- Back of a flat ceiling lamp: carries the LED board, reflects its light and sheds its heat.
- Datum: lamp centre, in the plane of the front's screw bosses; depth runs away from the room.
- Bosses for 2.9 mm screws at x -120, 0 and 120, y ±121.
- Diffuser: a tray 288 × 233 mm whose edge must be held down at depth 0.
- LED board: 249 × 197 mm, 1 mm thick, 21.6 W, on a flat floor. It is a comb of ten 8 mm strips along x at 21 mm pitch, with 13 mm gaps; the lead below passes through one of them. The LEDs must stand about 19 mm from the diffuser's inner face, which lies 5.8 mm in front of the datum.
- A lead passes at (108, 84) through a grommet for an 8 mm hole.
- Spring clips pass beside it: 10 mm wide, centred at (161, ±126.5), reaching 17 mm toward the lamp when spread.
- Air flows behind it; keep within 20 mm depth. Damp air, 50,000 a year.

Heat and reflection point to a metal tray. Aluminium 3003 spreads the LEDs' heat over about 0.057 m² of floor, some 380 W/m², and passes it to the air behind. White paint sends stray light forward.

The tray is 1 mm sheet, drawn 15 mm deep in one stroke. That depth puts the LEDs about 19 mm behind the diffuser. The sides slope 15°, with 20 mm corners at the mouth and generous bends, so that the sheet draws without tearing.

A 296 × 254 mm flange presses on the diffuser's edge all round and takes six screws in 3.5 mm holes. Its corners are rounded to 22 mm; square ones would hit the spread clips.

The holes, including the 8 mm one for the grommet, are pierced after drawing, since the draw would pull them out of place.

The model, in FreeCAD:

```python
"""Lamp pan. z = 0 is the plane of the screw bosses and +z points to the room, so depth runs along -z."""

from math import cos, radians, sin, tan
import FreeCAD as App
import Part
from FreeCAD import Vector

PAN_L, PAN_W, PAN_T, PAN_DEEP, PAN_SLOPE, PAN_BEND = 296, 254, 1, 15, 15, 4
PAN_MOUTH_L, PAN_MOUTH_W, PAN_R = 275, 220, 20
PAN_CORNER = 22  # the flange's corners pass the spread clips
PAN_SCREWS = [(x, y) for x in (-120, 0, 120) for y in (-121, 121)]
PAN_HOLE, GROMMET_AT, GROMMET_HOLE = 3.5, (108, 84), 8
REACH = 50  # from a mouth corner's axis to beyond the flange's edge


def bend(centre, r, start, end):
    """An arc in the XZ plane between two angles in degrees."""
    points = [
        centre + Vector(r * cos(radians(a)), 0, r * sin(radians(a)))
        for a in (start, (start + end) / 2, end)
    ]
    return Part.Arc(*points).toShape()


def pan_line(skin):
    """Section of the lamp pan's inner face (skin 0) or outer face (skin PAN_T), from a corner's axis outwards."""
    setback = tan(radians((90 - PAN_SLOPE) / 2))
    foot = Vector(
        PAN_R - PAN_DEEP * tan(radians(PAN_SLOPE)) - PAN_BEND * setback, 0, PAN_BEND - PAN_DEEP
    )
    brim = Vector(PAN_R + (PAN_BEND + PAN_T) * setback, 0, -PAN_BEND - PAN_T)

    def at(centre, r, angle):
        return centre + Vector(r * cos(radians(angle)), 0, r * sin(radians(angle)))

    r_low, r_high = PAN_BEND + skin, PAN_BEND + PAN_T - skin
    return [
        Part.makeLine(Vector(0, 0, -PAN_DEEP - skin), at(foot, r_low, -90)),
        bend(foot, r_low, -90, -PAN_SLOPE),
        Part.makeLine(at(foot, r_low, -PAN_SLOPE), at(brim, r_high, 180 - PAN_SLOPE)),
        bend(brim, r_high, 180 - PAN_SLOPE, 90),
        Part.makeLine(at(brim, r_high, 90), Vector(REACH, 0, -skin)),
    ]


inner_end = Part.makeLine(Vector(0, 0, -PAN_DEEP - PAN_T), Vector(0, 0, -PAN_DEEP))
outer_end = Part.makeLine(Vector(REACH, 0, 0), Vector(REACH, 0, -PAN_T))
section = Part.Face(Part.Wire(pan_line(0) + [outer_end] + pan_line(PAN_T)[::-1] + [inner_end]))

# The axes of the mouth's corners are at (+-ax, +-ay)
ax, ay = PAN_MOUTH_L / 2 - PAN_R, PAN_MOUTH_W / 2 - PAN_R
floor = Part.makeBox(2 * ax, 2 * ay, PAN_T, Vector(-ax, -ay, -PAN_DEEP - PAN_T))
pieces = []
for x, y, angle, run in (
    (ax, -ay, 0, 2 * ay),
    (ax, ay, 90, 2 * ax),
    (-ax, ay, 180, 2 * ay),
    (-ax, -ay, 270, 2 * ax),
):
    side = section.extrude(Vector(0, run, 0))
    corner = section.revolve(Vector(0, 0, 0), Vector(0, 0, 1), -90)
    for piece in (side, corner):
        piece.Placement = App.Placement(Vector(x, y, 0), App.Rotation(Vector(0, 0, 1), angle))
        pieces.append(piece)

outline = Part.makeBox(PAN_L, PAN_W, 4 * PAN_DEEP, Vector(-PAN_L / 2, -PAN_W / 2, -2 * PAN_DEEP))
uprights = [
    e for e in outline.Edges
    if abs(e.Vertexes[0].Point.z - e.Vertexes[-1].Point.z) > 1
]
outline = outline.makeFillet(PAN_CORNER, uprights)

pan = floor.multiFuse(pieces).common(outline).removeSplitter()

holes = [(x, y, PAN_HOLE) for x, y in PAN_SCREWS] + [(*GROMMET_AT, GROMMET_HOLE)]
for x, y, d in holes:
    pan = pan.cut(Part.makeCylinder(d / 2, 4 * PAN_DEEP, Vector(x, y, -2 * PAN_DEEP)))

result = pan
Part.show(result)
```
